Mounting plate for the cameras inside a drone's tilting camera ball, 24 a year. Positions are (to port, up) in mm from the ball's fore-and-aft axis.

- Ball: two halves clamp the plate between lugs 3 mm apart, with M4 screws at (±40, ±112). The opening it goes in through is 261 mm across, with flat sides 115 mm from the axis.
- Thermal camera, 2.3 kg: lens 100 mm across at (35, 0); M4 screws at (−20, ±60) and (46, ±60).
- Two day cameras, 0.19 kg each: lenses 28 mm across at (−90, 29) and (−69, −51). Each has two M3 screws, at (−14, +14) and (+14, −14) from its lens.
- Motor driver, 0.07 kg, behind the plate: M4 screws at (−20, 98) and (20, 78), driven from behind.
- Load: 3 g in flight, while the cameras keep their aim.

All cameras share one plate, so their lines of sight stay fixed to each other, and the whole set comes out of the ball together.

At 3 g the equipment pulls with 2.75 × 9.81 × 3 = 81 N. A 3 mm plate of 6061-T6 fills the gap between the lugs and carries that easily, since it is clamped at four places near its rim.

The outline is a 258 mm disc with flats 228 mm apart, which passes the opening with more than 1 mm to spare all round. The lens holes are 1 mm larger than the lenses: 101 and 29 mm. The driver is screwed on from behind, so its two 5.4 mm holes take press-in nuts. There is also a 40 mm hole low in the plate.

Everything lies in one plane, so one laser cut places all the cameras' holes relative to each other. The plate is then anodised.

The part in build123d (millimetres):

```python
"""Camera bench."""

import math
from collections import namedtuple
from build123d import *

CLEAR = {3: 3.4, 4: 4.5, 5: 5.5, 6: 6.6, 8: 9, 10: 10.2}  # holes for screws
CLINCH_HOLE = 5.4
BALL_D = 302


def rounded(points, radius):
    """A polygon with round corners."""
    area = sum(a[0] * b[1] - b[0] * a[1] for a, b in zip(points, [*points[1:], points[0]]))
    face = Face(Wire.make_polygon(points if area > 0 else points[::-1]))
    return face.fillet_2d(radius, face.vertices()) if radius else face


def both_ways(x, y):
    return [(a * x, b * y) for a in (1, -1) for b in (1, -1)]


def square(x0, x1, y0, y1, radius=0):
    return rounded([(x0, y0), (x1, y0), (x1, y1), (x0, y1)], radius)


def disc(centre, d):
    return Face(Wire.make_circle(d / 2, Plane((*centre, 0))))


def flat_piece(outline, thickness, holes=(), cut_outs=()):
    """A plate about z = 0, with round holes (centre, diameter) and cut-outs."""
    with BuildPart() as plate:
        with BuildSketch():
            add(outline)
            for cut_out in cut_outs:
                add(cut_out, mode=Mode.SUBTRACT)
            for centre, d in holes:
                with Locations(tuple(centre)):
                    Circle(d / 2, mode=Mode.SUBTRACT)
        extrude(amount=thickness / 2, both=True)
    return plate.part


Unit = namedtuple("Unit", "size at grams label")
ON_BENCH = {"Tilt driver": Unit((56, 36, 22), (0, 88), 70, "servo drive 28 V 10 A, 25 A peak, with encoder and gyro inputs, CAN")}
UNIT_CORNER = 16


def unit_screws(unit):
    """The holes in a unit's base flange: four, or two in a small one."""
    corners = both_ways((unit.size[0] - UNIT_CORNER) / 2, (unit.size[1] - UNIT_CORNER) / 2)
    return corners if unit.grams > 700 else corners[::3]


def unit_holes(units):
    return [((unit.at[0] + x, unit.at[1] + y), CLINCH_HOLE) for unit in units.values() for x, y in unit_screws(unit)]


BALL_R = BALL_D / 2 - 2
BENCH_T = 3
WINDOWS = {"Infrared window": [(18, 0, 168)], "Daylight window": [(-42, 12, 56), (-33, -22, 56)]}  # bearing, elevation, diameter
BALL_SCREW_HOLE = 4.8  # ISO 273 coarse
BALL_SCREWS = both_ways(40, 112)
THERMAL_SCREWS = [(y, z) for y in (-20, 46) for z in (60, -60)]
DAY_SCREWS = [(-14, 14), (14, -14)]


def window_frame(bearing, elevation, d):
    """On the window's outer face, with z pointing outward."""
    return Rot(0, 0, bearing) * Rot(0, 90 - elevation, 0) * Pos(0, 0, math.sqrt(BALL_R**2 - (d / 2 + 2) ** 2))


def sight_lines(name):
    """y and z of the cameras behind those windows."""
    return [(round(p.Y * 0.94), round(p.Z * 0.94)) for p in (window_frame(*row).position for row in WINDOWS[name])]


def bench_holes():
    """For the tilt driver, which is screwed on from behind."""
    return [((-y, z), d) for (y, z), d in unit_holes(ON_BENCH)]


(thermal,), day = sight_lines("Infrared window"), sight_lines("Daylight window")
holes = [(thermal, 101), *((at, BALL_SCREW_HOLE) for at in BALL_SCREWS), *((at, CLEAR[4]) for at in THERMAL_SCREWS), *((at, 29) for at in day), *(((y + a, z + b), CLEAR[3]) for y, z in day for a, b in DAY_SCREWS), *bench_holes(), ((0, -98), 40)]

result = flat_piece(disc((0, 0), 258) & square(-114, 114, -200, 200), BENCH_T, holes)
```
